Please design the front bumper of a small parcel robot. It fills an opening in the front panel and takes nudges from other robots: 24 kg at 0.3 m/s, about 1.1 J, many times a day, indoors.

Datum: x forward from the front face of the flat sheet end plate, y from the centre line, z from the floor.
- The end plate has 5 mm holes at y ±80, z 68 and y ±104, z 37, reached from behind. It is plain round y ±14, z 50.
- The panel is 2.5 mm thick. Its face is at x 42 across the middle and falls back to x 16 at the lower corners.
- The opening runs from z 14, half width 149, to z 87, half width 98, with 10 mm upper corners. It is 0.6 mm larger all round than these figures.
- Higher up, the rim of the robot's tray reaches x 50.7, at z 238 to 253. The other robots have the same tray.

The bumper must touch before the panel does, and may reach x 60. No gap may show behind its edge. We need 1,500 a year.

The part has to meet an obstacle before the panel does and pass the blow to the end plate. At 1,500 a year an ABS moulding gives the shell and its supports in one piece.

The shell is 3 mm thick and stands out to x 54, 12 mm ahead of the panel and 3.3 mm ahead of the tray's rim. At x 50 it would clear the panel by 8 mm but stop 0.7 mm short of the tray's rim, so when two robots meet end to end, their trays would take the nudge before the bumpers did. The shell's rim runs 11 mm behind the panel's face, so the 0.6 mm seam shows no gap.

Four 10 mm bosses reach back to the plate's holes and take headed M4 inserts. They stop 0.8 mm short of the plate, which leaves room for the inserts' heads. Between the upper bosses there would be 160 mm of unsupported front, so two hollow struts at y ±14 stand directly on the plate. Webs 1.8 mm thick tie the struts and upper bosses to the shell; at 60% of the wall they keep sink marks small. The bosses are cored out to the front wall for the same reason, and shell, bosses and webs have draft along x. With that draft the walls of bosses and struts still grow to 3.2 mm at the front wall, slightly thicker than the shell, so rings of sink will show there unless the front is grained.

The model, in CadQuery:

```python
"""Bumper. Here x is measured from the robot's middle, so the end plate's front face, the brief's x 0, is at END_X; y and z are as in the brief."""

import math
from functools import cache
import cadquery as cq

WALL = 3
SKIRT = 14
CORNER = 371  # the four corners are cut at 45 degrees, on x + y = CORNER
NOSE_X, NOSE_R, DENT_X, DENT_Z = 248, 20, 243, 124
NOSE_FACET = ((248, 123, 210), (248, 100, 87), (224, 147, 14))  # the long triangle between the end and each corner
BUMPER_TOP, BUMPER_TOP_Y, BUMPER_FOOT_Y, BUMPER_R = 87, 98, 149, 10
BUMPER_X, BUMPER_CREASE, BUMPER_CREASE_Y, BUMPER_CHIN, BUMPER_CHIN_X = 260, 67, 98, 36, 244  # the front stands 3.3 ahead of the tray's rim
BUMPER_DEPTH = 11  # its rim reaches this far behind the panel's face
BUMPER_STRUT, WEB = (14, 50), 1.8  # two hollow struts stand on the end plate; webs tie them and the upper bosses to the walls
BOSS_D, INSERT_D, INSERT_L = 10, 5.6, 5.7  # bosses and holes for headed M4 heat-set inserts with a 6.3 knurl
INSERT_HEAD_T = 0.8
BUMPER_BOSSES = ((80, 68), (104, 37))
END_X = 206


def pairs(points):
    """The points and their mirror images in the first coordinate."""
    return [(s * p[0], *p[1:]) for p in points for s in (1, -1)]


def outline(corners, inset=0.0):
    """A closed polygon of corners (u, v), anticlockwise, moved in by inset."""
    spots = [cq.Vector(*c) for c in corners]
    moved = []
    for k, spot in enumerate(spots):
        a, b = (spot - spots[k - 1]).normalized(), (spots[(k + 1) % len(spots)] - spot).normalized()
        inward = cq.Vector(-a.y - b.y, a.x + b.x, 0) * (1 / (1 + a.dot(b)))
        moved.append((spot + inward * inset).toTuple())
    return [*moved, moved[0]]


def discs(x, points, d):
    """Circles in y and z."""
    return cq.Workplane("YZ", origin=(x, 0, 0)).pushPoints(points).circle(d / 2)


def facet(a, b, c, outward):
    """The plane through three points, as a point and its outward normal."""
    a, b, c = cq.Vector(*a), cq.Vector(*b), cq.Vector(*c)
    normal = (b - a).cross(c - a).normalized()
    return a, normal * math.copysign(1, normal.dot(cq.Vector(*outward)))


def mirrored(face):
    """The facet on the other side of the robot."""
    return tuple(cq.Vector(v.x, -v.y, v.z) for v in face)


def trim(body, faces, inset=0.0):
    """Cuts the part back to each facet."""
    for point, normal in faces:
        normal = normal.normalized()
        plane = cq.Plane(origin=point - normal * inset, normal=normal)
        body = body.cut(cq.Workplane(plane).rect(1000, 1000).extrude(500))
    return body


def drafted(inset, x0, x1, at, degrees):
    """The bumper's outline in y and z drawn along x, true at x = at and growing toward +x by the draft."""
    grow = math.tan(math.radians(degrees))
    corners = [
        (BUMPER_FOOT_Y, SKIRT),
        (BUMPER_TOP_Y, BUMPER_TOP),
        (-BUMPER_TOP_Y, BUMPER_TOP),
        (-BUMPER_FOOT_Y, SKIRT),
    ]

    def section(x):
        depth = inset - (x - at) * grow
        return cq.Sketch().polygon(outline(corners, depth)).vertices(">Y").fillet(BUMPER_R - depth)

    return (
        cq.Workplane("YZ", origin=(x0, 0, 0))
        .placeSketch(section(x0), section(x1).moved(cq.Location(cq.Vector(0, 0, x1 - x0))))
        .loft(ruled=True)
    )


def bosses(points, start, within):
    """Cored bosses from x = start out to the wall whose inner face is that of the solid within."""
    return (
        discs(start, points, BOSS_D).extrude(60, taper=-0.6)
        .cut(discs(start, points, INSERT_D).extrude(INSERT_L))
        .cut(discs(start + INSERT_L, points, INSERT_D).extrude(60, taper=0.6))
        .intersect(within)
    )


BOSS_X = END_X + INSERT_HEAD_T


def nose(inset):
    """The end of the robot's body, whose face is the panel's: dished across its middle and rounded into the corners."""
    form = cq.Workplane("XY", origin=(170, 0, 0)).box(NOSE_X - inset - 170, 440, 170, centered=(False, True, False))
    sides = [facet(*NOSE_FACET, (1, 0, 0)), (cq.Vector(CORNER, 0, 0), cq.Vector(1, 1, 0))]
    form = trim(form, [*sides, *[mirrored(side) for side in sides]], inset)
    form = (
        form.edges()
        .filter(lambda e: e.Center().x > 200 and 1 < e.Center().z < 169)
        .fillet(NOSE_R - inset)
    )
    dent = [(DENT_X + 8, DENT_Z - 60), (NOSE_X + 20, DENT_Z), (DENT_X + 8, DENT_Z + 60), (DENT_X, DENT_Z)]
    dish = cq.Sketch().polygon(outline(dent, -inset)).vertices("<X").fillet(40 + inset)
    return form.cut(cq.Workplane("XZ").placeSketch(dish).extrude(200, both=True))


@cache
def bumper_form(inset):
    brow, crease = (NOSE_X, 0, BUMPER_TOP), (BUMPER_X, BUMPER_CREASE_Y, BUMPER_CREASE)
    cheek = facet((NOSE_X, BUMPER_TOP_Y + 4, BUMPER_TOP), crease, (CORNER - BUMPER_FOOT_Y + 1, BUMPER_FOOT_Y + 1, SKIRT), (1, 1, 0))
    form = cq.Workplane("XY", origin=(195, 0, -5)).box(BUMPER_X - inset - 195, 400, 135, centered=(False, True, False))
    form = trim(form, [
        facet(brow, crease, (BUMPER_X, 0, BUMPER_CREASE), (1, 0, 1)),
        cheek,
        mirrored(cheek),
        facet((BUMPER_X, 0, BUMPER_CHIN), (BUMPER_X, 1, BUMPER_CHIN), (BUMPER_CHIN_X, 0, SKIRT), (1, 0, -1)),
    ], inset)
    return (
        form.edges()
        .filter(lambda e: e.Center().x > 220 and 0 < e.Center().z < 125)
        .fillet(8 - inset)
        .intersect(drafted(inset, 190, 265, 225, -1))
    )


def make_bumper():
    posts = pairs([BUMPER_BOSSES[0], BUMPER_STRUT])
    cavity = bumper_form(WALL)
    webs = (
        cq.Workplane("ZY", origin=(BUMPER_X - WALL, 0, 0))
        .pushPoints([(50, y) for y, _ in posts])
        .rect(100, WEB)
        .extrude(32, taper=0.6)
        .cut(discs(END_X, posts, BOSS_D - 2).extrude(60))
        .intersect(cavity)
    )
    return (
        bumper_form(0)
        .cut(cavity)
        .union(webs)
        .cut(nose(BUMPER_DEPTH))
        .union(bosses(pairs(BUMPER_BOSSES), BOSS_X, cavity))
        .union(bosses(pairs([BUMPER_STRUT]), END_X, cavity))
    )


result = make_bumper()
```
